Four of these carry the motors of a drone, at right angles to each other. One pattern must fit all corners, and a broken one must slide out without taking the body apart.

Distances run along the arm from the aircraft's centre. Two body plates clamp it from above and below, out to 75 mm. M3 screws cross it at 21.6, 55 and 69 mm, and one at 38.1 mm stands 10.8 mm to the left or right, depending on the corner. The screw at 21.6 also holds the electronics and can be slackened, not removed.

The motor axis is at 239.5 mm. The upper motor, 37.1 mm across, has four M3 threads on a 19 mm circle, at 45 degrees to the arm. Below, a flat plate with another motor bolts on by M3 nuts at (-25.5, ±8.5) and (21, ±13.5) from the axis. Both motors together lift 66 N. 4,000 a year.

Stiffness decides this part, so I choose phenolic laminate with carbon cloth, 7 mm thick, routed with the fibres along the arm. The waist is 14.4 mm wide. Where it starts, 121 mm from the motor, the stress is 66 x 121 / (14.4 x 7² / 6) = 68 MPa. From there the arm widens inward to 30 mm, which keeps the stress about level up to the clamp.

The root's corners are cut off at 45 degrees, so that four arms meet in the middle with 0.3 mm between them. A fork 3.4 mm wide straddles the screw that stays, and the arm slides out along it. The offset screw gets a hole on each side, which makes one pattern fit every corner.

The upper motor's screws sit in countersinks underneath, flush, so the lower motor's plate lies flat over them. The pad spreads into two horns to reach that plate's bolts, outside the motor.

The part in FreeCAD (millimetres):

```python
"""Arm."""

import math
import FreeCAD as App
import Part
from FreeCAD import Vector

WHEELBASE = 479
REACH = WHEELBASE / 2
ARM_T = 7
M3_CLEAR = 3.2
M3_SINK = 6.72
CORNERS = {"front left": (1, -1), "rear left": (1, 1), "rear right": (-1, 1), "front right": (-1, -1)}
STACK = 30.5  # standard flight stack: four M3 on a 30.5 square
ARM_BOLT_R, POST_R, EAR_R = 55, 69, 75  # along each arm from the centre
MID_STANDOFF = (19.3, 34.6)
MOTOR_PATTERN, SHAFT_WAY = 19, 10  # standard 3115 motor base: four M3 on a 19 bolt circle
POD_BOLTS = [(-25.5, 8.5), (21, 13.5)]  # from the motor axis, on both sides
FORK_W = 3.4  # an arm slides in and out between the plates, guided by its slackened stack screw
ARM_ROOT_W, ARM_WAIST_W = 15, 7.2
ARM_SHANK = [(8, 7.8, 2), (15.2, ARM_ROOT_W, 4), (44, ARM_ROOT_W, 20), (EAR_R, 10, 100), (118, ARM_WAIST_W, 200), (188, ARM_WAIST_W, 40)]
MOTOR_PAD = [(-4, 19, 30), (10.5, 16, 12), (22, 21.5, 5), (28.5, 11.5, 5), (24, 3, 9)]


def rounded(corners):
    """A face inside corners (x, y, radius)."""
    points = [Vector(x, y, 0) for x, y, _ in corners]
    arcs = []
    for i, (x, y, radius) in enumerate(corners):
        point = points[i]
        back = (points[i - 1] - point).normalize()
        ahead = (points[(i + 1) % len(points)] - point).normalize()
        half_angle = back.getAngle(ahead) / 2
        setback = radius / math.tan(half_angle)
        middle = point + (back + ahead).normalize() * (radius / math.sin(half_angle) - radius)
        arcs.append((point + back * setback, middle, point + ahead * setback))
    edges = []
    for i, (start, middle, end) in enumerate(arcs):
        edges.append(Part.LineSegment(arcs[i - 1][2], start).toShape())
        edges.append(Part.Arc(start, middle, end).toShape())
    return Part.Face(Part.Wire(edges))


def about_x(half):
    return [(x, -y, r) for x, y, r in half] + half[::-1]


def on_arm(along, aside, corner=(1, 1)):
    """x and y of a place on an arm; aside counts toward the flank of the aircraft."""
    return corner[0] * (along + aside) / math.sqrt(2), corner[1] * (along - aside) / math.sqrt(2)


def four(x, y):
    return [(sx * x, sy * y) for sx, sy in CORNERS.values()]


def hole(x, y, radius):
    return Part.makeCylinder(radius, ARM_T, Vector(x, y, 0))


MOTOR_HOLES = four(*on_arm(MOTOR_PATTERN / 2, 0))
POD_HOLES = [(x, side * y) for x, y in POD_BOLTS for side in (1, -1)]

arm = rounded(about_x(ARM_SHANK + [(REACH + x, y, r) for x, y, r in MOTOR_PAD])).extrude(Vector(0, 0, ARM_T))

# fork, open toward the centre
fork_end = STACK * math.sqrt(2) / 2
a, b = Vector(0, -FORK_W / 2, 0), Vector(fork_end, -FORK_W / 2, 0)
c, d = Vector(fork_end, FORK_W / 2, 0), Vector(0, FORK_W / 2, 0)
fork = Part.Wire([
    Part.LineSegment(a, b).toShape(),
    Part.Arc(b, Vector(fork_end + FORK_W / 2, 0, 0), c).toShape(),
    Part.LineSegment(c, d).toShape(),
    Part.LineSegment(d, a).toShape(),
])
arm = arm.cut(Part.Face(fork).extrude(Vector(0, 0, ARM_T)))

along, aside = on_arm(MID_STANDOFF[1], MID_STANDOFF[0])
holes = [hole(x, y, M3_CLEAR / 2) for x, y in [(along, aside), (along, -aside), (ARM_BOLT_R, 0), (POST_R, 0)]]
holes.append(hole(REACH, 0, SHAFT_WAY / 2))
holes += [hole(REACH + x, y, M3_CLEAR / 2) for x, y in POD_HOLES + MOTOR_HOLES]
arm = arm.cut(holes)

# 90 degree countersinks in the underside
sinks = [
    Part.makeCone(M3_SINK / 2, M3_CLEAR / 2, (M3_SINK - M3_CLEAR) / 2, Vector(REACH + x, y, 0))
    for x, y in MOTOR_HOLES
]
arm = arm.cut(sinks)

result = arm.removeSplitter()
Part.show(result)
```
